- Holds the yaw motor of a stabilised drone camera under its mounting plate, and covers it. It is seen from outside.
- Datum: the plate's underside, with depths measured down along the yaw axis.
- Plate: three holes for 1.7 mm screws on a 15.7 mm radius, at 45°, 135° and 270°. A centring ring of 27.8 mm reaches 2 mm down.
- Motor: put in from above. Its flange is 27.4 mm across and needs a seat at 9.1 mm; below it a 25.6 mm plug is 2.8 mm long. The rest is under 21 mm across.
- Output: a 13 mm neck turns with its top at 22.7 mm. A tab on it, 2.4 mm wide, reaches 8.7 mm from the axis, between depths of 22.8 and 24.1 mm. Midway it points to 90°, and from there it must turn 30° each way and then be stopped.
- The belly's opening is 38 mm across, 11 to 14 mm down. The cover sways in it on rubber.
- Load: 10 N downward in a hard landing.
- Yearly need: 40,000.

The motor hangs from its flange, so the cover has a tube inside with its rim at 9.1 mm. The flange lies on that rim and is bonded, so the load presses on plastic and doesn't peel the bond. The bore has 0.04 mm of play round the plug.

Outside, the cover steps from 36 to 28 mm. The wide part leaves about 1 mm to the belly for swaying. The narrow part is the same tube carried on down, so one wall of about 1.3 mm is both motor seat and skin. Three screw bosses stand just outside the plate's ring and centre the cover on it.

The floor is 1.2 mm thick, with 0.5 mm round the neck. A notch in it lets the tab turn about 36° each way. The notch's sides start 2 mm behind the axis, so the tab meets them flat and not on its corner. Everything draws along the axis, so PC-ABS in an open-and-shut mould does it.

CAD program (CadQuery, mm):

```python
"""Gimbal base cover. Its lower step goes on inside as a tube, on which the yaw motor's flange hangs.

z is the height above the ground that the drone stands on; the plate's underside is at z = 93.8. The yaw axis is x = y = 0.
"""

import math
import cadquery as cq

SMALL_PILOT = 1.4
COVE = 0.8  # radius of the inside corners between moulded walls
BASE_STEPS = [(36, 75.5), (28, 69.5)]  # diameter and underside of the base's two steps
NECK_D, NECK_Z = 13, (61, 71.1)
MOUNT_Z, MOUNT_T = 95.4, 1.6  # damper plate
BASE_SCREWS = [(15.7 * math.cos(math.radians(a)), 15.7 * math.sin(math.radians(a))) for a in (45, 135, 270)]
JOINT_L = 10.6
JOINT_PLUG = 2.8
YAW_LONGER = 3
YAW_PLUG = 25.6


def turned(outline):
    """The solid of an outline (radius, z) about z."""
    return cq.Workplane("XZ").polyline(outline).close().revolve(360, (0, 0, 0), (0, 1, 0))


def post(d, z0, z1, draft=0.7):
    """A round boss or core pin of diameter d at z0, which narrows toward z1."""
    return turned([(0, z0), (d / 2, z0), (d / 2 - abs(z1 - z0) * math.tan(math.radians(draft)), z1), (0, z1)])


(wide, step), (narrow, low) = BASE_STEPS
top, seat, bore = MOUNT_Z - MOUNT_T, NECK_Z[1] + JOINT_L + YAW_LONGER, YAW_PLUG / 2 + 0.04

cover = turned([(wide / 2 + 0.2, top), (wide / 2 - 0.1, step), (narrow / 2 + 0.1, step), (narrow / 2 - 0.05, low), (NECK_D / 2 + 0.5, low), (NECK_D / 2 + 0.5, low + 1.2),
                (narrow / 2 - 1.35, low + 1.2), (bore, seat - JOINT_PLUG), (bore, seat), (narrow / 2 + 0.2, seat), (narrow / 2 + 0.3, step + 1.3), (wide / 2 - 1.5, step + 1.3), (wide / 2 - 1.2, top)])
cover = cover.edges("%CIRCLE").filter(lambda e: (round(2 * e.radius()), round(e.Center().z, 1)) in BASE_STEPS).fillet(0.9)
cover = (
    cover.edges("%CIRCLE")
    .filter(lambda e: e.radius() > NECK_D / 2 + 1 and min(abs(e.Center().z - z) for z in (low + 1.2, step + 1.3)) < 0.05)
    .fillet(COVE)
)

for x, y in BASE_SCREWS:
    cover = cover.union(post(3.4, top, step + 1, -0.5).translate((x, y, 0)))
    cover = cover.cut(post(SMALL_PILOT, top, top - 5, 0.5).translate((x, y, 0)))

# the yaw stop runs in this notch
side, ahead = 12 * math.sin(math.radians(42)), 12 * math.cos(math.radians(42))
notch = (
    cq.Workplane("XY", origin=(0, 0, low))
    .polyline([(0, -2), (side, ahead), (0, 16), (-side, ahead)])
    .close()
    .extrude(1.2)
    .intersect(cq.Workplane("XY", origin=(0, 0, low)).circle(9.2).extrude(1.2))
)

result = cover.cut(notch)
```
